An X-ray tube on a robot arm rests in two supports, each closed by a cap. This brief is for the support. Take the tube's axis as origin, x away from the mounting plate; mm.

- Tube housing: 150 in diameter. A radial hole 8 wide and 7 deep, on the side towards the plate, fixes its roll and its place along the axis.
- Mounting plate: face at x = -170, 208 wide. M8 screws come through it at y = ±70, and locating pins of 8 stand 7 proud at y = ±35.
- Cap: drawn down by M8 screws at y = ±92, tightened to 15 N m. It must grip the tube before it touches the support.
- Tube and collimator weigh 30 kg, shared by two supports, in any attitude and doubled in motion.
- The focal spot must return to its place after a tube change.
- 48 pieces a year.

Position matters more than weight, of which each support carries only about 300 N. The cap loads the block far more: at 15 N m each screw pulls with about 15 / (0.2 × 0.008) = 9400 N, so the two press the tube down with 19 kN. I mill it from 20 mm plate of 6061-T6. The half bore comes from the same setting as the outline, and the holes are drilled into the edges afterwards.

The block is as wide as the plate, 208 mm, and stops 1 mm short of the tube's axis, so the cap clamps the tube and not the block. A window 100 mm wide takes out weight. It leaves 26 mm over the plate, deep enough for the pin holes, and 16 mm under the tube.

In that 16 mm bridge a reamed hole, 10 deep, takes a dowel that stands up into the housing and sets roll and place. Were the bridge to take all of the cap's 19 kN, spread over its 100 mm and with its ends held by the solid block, its middle would bear 19,000 × 100 / 24 = 79,000 N mm. Less the dowel's hole, the section has 5200 mm⁴ and an edge 9 mm from its centroid, which gives 137 MPa, half of the 276 MPa at which 6061-T6 yields. The plate screws have 22 mm of thread beside the window, where the block is solid, and the cap screws have 27 mm.

CAD program (CadQuery, mm):

```python
"""Saddle."""

import cadquery as cq

PITCH = {3: 0.5, 4: 0.7, 5: 0.8, 6: 1, 8: 1.25, 10: 1.5, 12: 1.75, 16: 2, 24: 3}
ADAPTER_T = 15
SOURCE_X = 185
SOURCE_D = 150
SADDLE_T = 20
SADDLE_H = 104

SADDLE_SCREW_Z, SADDLE_DOWEL_Z, SADDLE_EAR, SADDLE_GAP = 70, 35, 92, 1
SADDLE_BACK = ADAPTER_T - SOURCE_X
SADDLE_WINDOW = (SADDLE_BACK + 26, -SOURCE_D / 2 - 16, -50, 50)


def drilled(x, spots, d, depth):
    """Round holes along X from level x; a negative depth runs towards -X."""
    return cq.Workplane("YZ", origin=(x, 0, 0)).pushPoints(spots).circle(d / 2).extrude(depth)


def tapped(x, spots, size, length, inward):
    """Tapped holes with their tap drill; inward: 1 towards +X, -1 towards -X."""
    pitch = PITCH[size]
    drill = drilled(x, spots, round(size - pitch + 0.01, 1), inward * (length + 3 * pitch))
    return drill.union(drilled(x, spots, size, inward * length))


x0, x1, y0, y1 = SADDLE_WINDOW
window = (
    cq.Workplane("XY")
    .center((x0 + x1) / 2, (y0 + y1) / 2)
    .rect(x1 - x0, y1 - y0)
    .extrude(SADDLE_T / 2, both=True)
    .edges("|Z")
    .fillet(12)
)

adapter_screws = tapped(SADDLE_BACK, [(-SADDLE_SCREW_Z, 0), (SADDLE_SCREW_Z, 0)], 8, 22, 1)
cap_screws = tapped(-SADDLE_GAP, [(-SADDLE_EAR, 0), (SADDLE_EAR, 0)], 8, 27, -1)
adapter_dowels = drilled(SADDLE_BACK, [(-SADDLE_DOWEL_Z, 0), (SADDLE_DOWEL_Z, 0)], 8, 9)
tube_dowel = drilled(-SOURCE_D / 2 - 10, [(0, 0)], 8, 10 + 1)  # runs out into the bore

saddle = (
    cq.Workplane("XY")
    .center((SADDLE_BACK - SADDLE_GAP) / 2, 0)
    .rect(-SADDLE_GAP - SADDLE_BACK, 2 * SADDLE_H)
    .extrude(SADDLE_T / 2, both=True)
    .cut(cq.Workplane("XY").circle(SOURCE_D / 2).extrude(SADDLE_T, both=True))
    .cut(window)
    .cut(adapter_screws)
    .cut(cap_screws)
    .cut(adapter_dowels)
    .cut(tube_dowel)
)

result = saddle
```
